Each machine has four idler wheels, two for chains and two for toothed belts. One axle design should serve them all, 480 pieces a year.

Measure from the wall that the axle stands on. The wall is 16 mm thick at the belts and 22 mm at the chains, and has a 17 mm wide slot along which the axle moves to tension the drive. The wheel's middle is 32 mm from the wall. The wheel turns on a bearing sleeve that stands still: bore 20, length 36, outside diameter 27 mm. Its rotating body is up to 35 mm wide.

At the belts, an M6 tension screw pulls the axle along the slot, 7 mm from the wall. The worst load is two belt strands at 3.8 kN each, in short peaks. The axle must not turn while it is tightened. Dusty.

The axle can be held from one side only, so it is a stud with a broad collar, turned from C45 bar and blackened.

The collar is 44 mm in diameter and bears 13.5 mm wide on each side of the slot. It is 14 mm long, which puts the middle of the 36 mm seat at 32. Over its last 3 mm it tapers to 27 mm, so it touches the still sleeve and not the wheel turning beside it. A circlip groove holds the sleeve.

At the seat's root, 7.6 kN x 18 mm bends a 20 mm section: 174 MPa, acceptable for C45 in short peaks.

At the wall the moment is greater: 7.6 kN x 32 mm = 243 N m. The 16 mm stud alone would see 605 MPa there, beyond C45's yield, so the clamped collar must carry it. The collar bears out to 20 mm from the axis, and tips if the nut clamps it with less than 12 kN. The nut must be tightened to 30 kN, which is 191 MPa in the M16 thread: about 96 N m, on top of the lock nut's own drag.

The M16 stud is 54 mm long. That passes the 22 mm wall, a washer and a lock nut, and still leaves the last 8 mm free. There, two flats 10 mm apart take a spanner while the nut is tightened.

An M6 thread runs across the collar, 7 mm from the wall, for the tension screw. The chain axles have it too, which keeps one part number.

The part in OpenSCAD (millimetres):

```openscad
// Idler axle.

$fn = 96;
eps = 0.1;

// DIN 471 circlip for a 20 mm shaft
groove = 19;
ring = 1.2;

PULLEY_W = 36;

// a stud axle, with spanner flats on the stud's end
d = 20;
seat_l = PULLEY_W;
collar = 44;
collar_l = 14;
taper_l = 3;
shoulder = 27;
stud = 16;
stud_l = 54;
flats = 10;
AXLE_NOSE = 4;     // beyond the bearing
AXLE_FLATS_L = 8;  // beyond the thread

// Diameter of the stud's end, inside the thread's core.
axle_tip = flats + 3;

// Along z: a stud below 0, plain and then threaded; a collar that tapers
// to the bearing's inner ring; a seat, and a circlip groove.
module stud_axle() {
    r = d / 2;
    top = collar_l + seat_l;
    end = AXLE_FLATS_L - stud_l;
    tip = axle_tip / 2;

    difference() {
        rotate_extrude()
            polygon([
                [0, -stud_l],
                [tip, -stud_l],
                [tip, end],
                [stud / 2, end + stud / 2 - tip],
                [stud / 2, 0],
                [collar / 2, 0],
                [collar / 2, collar_l - taper_l],
                [shoulder / 2, collar_l],
                [r, collar_l],
                [r, top],
                [groove / 2, top],
                [groove / 2, top + ring + 0.1],
                [r, top + ring + 0.1],
                [r, top + AXLE_NOSE - 1],
                [r - 1, top + AXLE_NOSE],
                [0, top + AXLE_NOSE]
            ]);

        // a spanner holds it here while its nut is tightened
        for (s = [-1, 1])
            translate([-stud / 2, s * (flats + stud) / 2 - stud / 2, -stud_l - eps])
                cube([stud, stud, AXLE_FLATS_L + eps]);
    }
}

difference() {
    stud_axle();

    // M6 for the belts' tension screw
    translate([0, 0, collar_l / 2])
        rotate([0, 90, 0])
            cylinder(r = 3, h = collar + 2 * eps, center = true);
}
```
